- Joins a crawler's tether to its power and telemetry cables. Must stay dry at 100 m depth (1 MPa).
- Mounts on the aft face of an upright 8 mm aluminium plate, with room for 300 × 130.
- The tether's socket, M32 × 1.5 with a 20 mm threaded tail, points forward through a 56 hole in the plate.
- Two M20 × 1.5 sockets, flange 28 and tail 20, point left and right.
- Inside: ten soldered cores, two M5 earth screws and a leak sensor 24 × 12 × 5.
- A flat lid on the aft side must come off while the box stays mounted.
- A third earth screw outside bonds the box to the frame.
- Four a year.

Four boxes a year don't justify a casting, and a welded box risks pores and a warped seal face. I mill it from a solid block, 240 × 112 × 70, with a room of 194 × 64 × 50.

The sockets set the walls, not the pressure. The floor is 20 thick and the ends 23, less a 3 mm spot face, so each 20 mm tail has thread over its whole length. Across the 64 mm room, 1 MPa stresses the floor by only about 8 MPa.

The lid's side has a groove 4 wide and 2.3 deep round the room. It squeezes a 3 mm cord by 0.7 while the lid closes metal to metal. Twelve M5 threads lie outside the cord.

Four 9 mm holes in the corners, on 222 × 94, take M8 screws right through the block, outside the seal. The earth seats and the lid's seat stay bare metal.

CAD program (CadQuery, mm):

```python
"""Junction box. The origin is the middle of the lid's seat; as mounted and seen from ahead, x points right, y up and z forward, so UP here is forward, DOWN is aft and FORE is down."""

import math
import cadquery as cq

SIDES = (-1, 1)

COARSE = {3: 0.5, 4: 0.7, 5: 0.8, 6: 1, 8: 1.25, 10: 1.5, 12: 1.75, 16: 2, 20: 2.5}  # ISO 261
CLEAR = {3: 3.2, 4: 4.5, 5: 5.5, 6: 6.6, 8: 9, 10: 11, 12: 13.5, 16: 17.5, 20: 22}
RUN_OUT = 3  # pitches drilled beyond a blind thread


def on_corners(width, height, x=0, y=0):
    return [(x + i * width / 2, y + j * height / 2) for i in SIDES for j in SIDES]


LARGE_SOCKET_THREAD, LARGE_SOCKET_FLANGE = 20, 28
SOCKET_TAIL = 20
TETHER_SOCKET_THREAD = 32
SPOT_DEPTH = 3

JUNCTION = (240, 112, 70)
JUNCTION_ROOM = (194, 64, 50)
JUNCTION_R = 16
GROOVE_LAND, GROOVE_W, GROOVE_DEPTH = 6, 4, 2.3  # for an O-ring of 3 mm cord; the lid closes metal to metal on bare faces
JUNCTION_GROOVE = (JUNCTION_ROOM[0] + 2 * GROOVE_LAND, JUNCTION_ROOM[1] + 2 * GROOVE_LAND, JUNCTION_R + GROOVE_LAND)
JUNCTION_SCREWS, JUNCTION_MOUNTS = [*on_corners(54, 96), *on_corners(162, 96), *on_corners(226, 44)], on_corners(222, 94)
JUNCTION_PORT_Z = 26


def tap_drill(d):
    return round(d - COARSE[d] + 0.001, 1)


def tapped(plane, points, d, depth):
    """Blind tapped holes from their mouths, along the plane's normal."""
    r, core, point = d / 2, tap_drill(d) / 2, depth + RUN_OUT * COARSE[d]
    tip = point + core / math.tan(math.radians(59))
    hole = (
        cq.Workplane("XZ")
        .polyline([(0, 0), (r, 0), (r, depth), (core, depth), (core, point), (0, tip)])
        .close()
        .revolve(360, (0, 0), (0, 1))
        .val()
    )
    return plane.pushPoints(points).eachpoint(lambda loc: hole.moved(loc), useLocalCoordinates=True)


def earth_hole(plane, points):
    """For an M5 earth screw; its seat is masked and stays bare."""
    return tapped(plane, points, 5, 8.5)


def rounded_block(length, width, radius, height):
    return cq.Workplane("XY").rect(length, width).extrude(height).edges("|Z").fillet(radius)


piece = cq.Workplane("XY").box(*JUNCTION, centered=(True, True, False))
piece = piece.cut(rounded_block(*JUNCTION_ROOM[:2], JUNCTION_R, JUNCTION_ROOM[2]))

length, width, radius = JUNCTION_GROOVE
groove = rounded_block(length + GROOVE_W, width + GROOVE_W, radius + GROOVE_W / 2, GROOVE_DEPTH).cut(
    rounded_block(length - GROOVE_W, width - GROOVE_W, radius - GROOVE_W / 2, GROOVE_DEPTH)
)
piece = piece.cut(groove)

piece = piece.cut(tapped(cq.Workplane("XY"), JUNCTION_SCREWS, 5, 12))
piece = piece.cut(cq.Workplane("XY").pushPoints(JUNCTION_MOUNTS).circle(CLEAR[8] / 2).extrude(JUNCTION[2]))

piece = piece.cut(
    cq.Workplane("XY", origin=(0, 0, JUNCTION[2])).circle(TETHER_SOCKET_THREAD / 2).extrude(-SOCKET_TAIL)
)
for side in SIDES:
    mouth = cq.Workplane("YZ", origin=(side * JUNCTION[0] / 2, 0, JUNCTION_PORT_Z))
    piece = piece.cut(mouth.circle((LARGE_SOCKET_FLANGE + 3) / 2).extrude(-side * SPOT_DEPTH))
    piece = piece.cut(mouth.circle(LARGE_SOCKET_THREAD / 2).extrude(-side * (SPOT_DEPTH + SOCKET_TAIL)))

# tether, mains cable, frame
piece = piece.cut(earth_hole(cq.Workplane("XY", origin=(0, 0, JUNCTION_ROOM[2])), [(-45, 20), (-80, 20)]))
piece = piece.cut(earth_hole(cq.Workplane("XZ", origin=(0, JUNCTION[1] / 2, 0)), [(55, 35)]))

result = piece
```
